A wooden attic ladder needs an end piece on each bottom stile, to stand on finished floors.

- Stile: 80 × 27 mm, edges rounded 2 mm, leaning at 68°. Its end is sawn parallel to the floor, and the sharp front tip is cut off upright, 35 mm ahead of the middle line.
- Load: up to 750 N a stile.
- When the ladder is folded, the part lies on the next section's stile; it should hold the sections no more than 5 mm apart.
- In the lowest rooms a tread begins 46 mm up the stile from the floor, so the part must end below that.
- It is fitted on site with hand tools, and must stay on when the ladder is folded overhead.
- Nothing hard may touch the floor.
- Needed: 60,000 a year, for left and right stiles.

A moulded polyethylene cap suits the numbers and puts no wood or metal on the floor. Its sole lies parallel to the floor and spreads 750 N over the stile's sawn end, about 2100 mm², at under 0.4 MPa.

Walls and sole are 3 mm thick. With 0.5 mm of play at the rim, the cap stands 3.5 mm off the stile, inside the 5 mm allowed. Half a degree of draft inside and out releases the moulding and takes up most of the play as the cap is pushed home.

The rim is square to the stile. It stands 35 mm up the middle line, below the lowest tread, and 18 mm at the heel. The toe is cut upright, like the stile.

One countersunk 4.2 mm hole in a side wall takes a wood screw, about 27 mm above the floor. Apart from that hole the cap is symmetrical, so one moulding fits both stiles.

The part in CadQuery (millimetres):

```python
"""Foot. The rim lies at z = 0, centred on the stile's middle line, with +Z up the stile and +X to the front; the floor is the slanting plane under the sole."""

from math import cos, radians, sin, tan
import cadquery as cq

SLOPE = 68
STILE_D = 80
STILE_T = 27
STILE_R = 2
FOOT_WALL, FOOT_HEEL, FOOT_KNEE, FOOT_PLAY, FOOT_DRAFT = 3, 18, 13, 0.5, 0.5
FOOT_HOLE = 4.2
FOOT_SINK = 8.6
FOOT_SCREW_AT = (12, 15)  # the screw hole, in the -Y wall: below the rim, ahead of the middle
ALONG = cq.Vector(-cos(radians(SLOPE)), 0, -sin(radians(SLOPE)))  # down the ladder in the room's axes (x level, z upright), not the foot's
LEAN = 90 - SLOPE
SOLE_SHIFT = FOOT_WALL * tan(radians(LEAN))
FOOT_H = FOOT_HEEL + (STILE_D / 2 + FOOT_WALL) * tan(radians(LEAN))
TOE = STILE_D / 2 / -ALONG.z - (FOOT_H - FOOT_KNEE) * -ALONG.x  # the stile's tip ends so far ahead of its middle
FOOT_UP = cq.Vector(cos(radians(SLOPE)), 0, sin(radians(SLOPE)))
FOOT_AHEAD = cq.Vector(FOOT_UP.z, 0, -FOOT_UP.x)
FOOT_SOLE = cq.Vector(0, 0, -FOOT_H) - FOOT_AHEAD * SOLE_SHIFT
FOOT_SEAT = cq.Workplane(
    "XZ", origin=(FOOT_SCREW_AT[1], -STILE_T / 2 - FOOT_PLAY - FOOT_WALL, -FOOT_SCREW_AT[0])
)
ROOM = 200  # larger than the foot every way


def foot_block(wall, sole):
    outline = (
        cq.Sketch()
        .rect(STILE_D + 2 * wall, STILE_T + 2 * wall)
        .vertices()
        .fillet(STILE_R + min(wall, 1))
    )
    block = cq.Workplane("XY").placeSketch(outline).extrude(-2 * FOOT_H, taper=FOOT_DRAFT)
    # the space above the sole and behind the toe
    space = (
        cq.Workplane(cq.Plane(origin=FOOT_SOLE, xDir=FOOT_AHEAD, normal=FOOT_UP))
        .workplane(offset=sole)
        .moveTo(TOE + wall - ROOM / 2, 0)
        .rect(ROOM, ROOM)
        .extrude(ROOM)
    )
    return block.intersect(space)


drilled = True

foot = foot_block(FOOT_PLAY + FOOT_WALL, 0).cut(foot_block(FOOT_PLAY, FOOT_WALL))
if drilled:
    foot = (
        foot.copyWorkplane(FOOT_SEAT)
        .pushPoints([(0, 0)])
        .cskHole(FOOT_HOLE, FOOT_SINK, 90, depth=2 * FOOT_WALL)
    )

result = foot
```
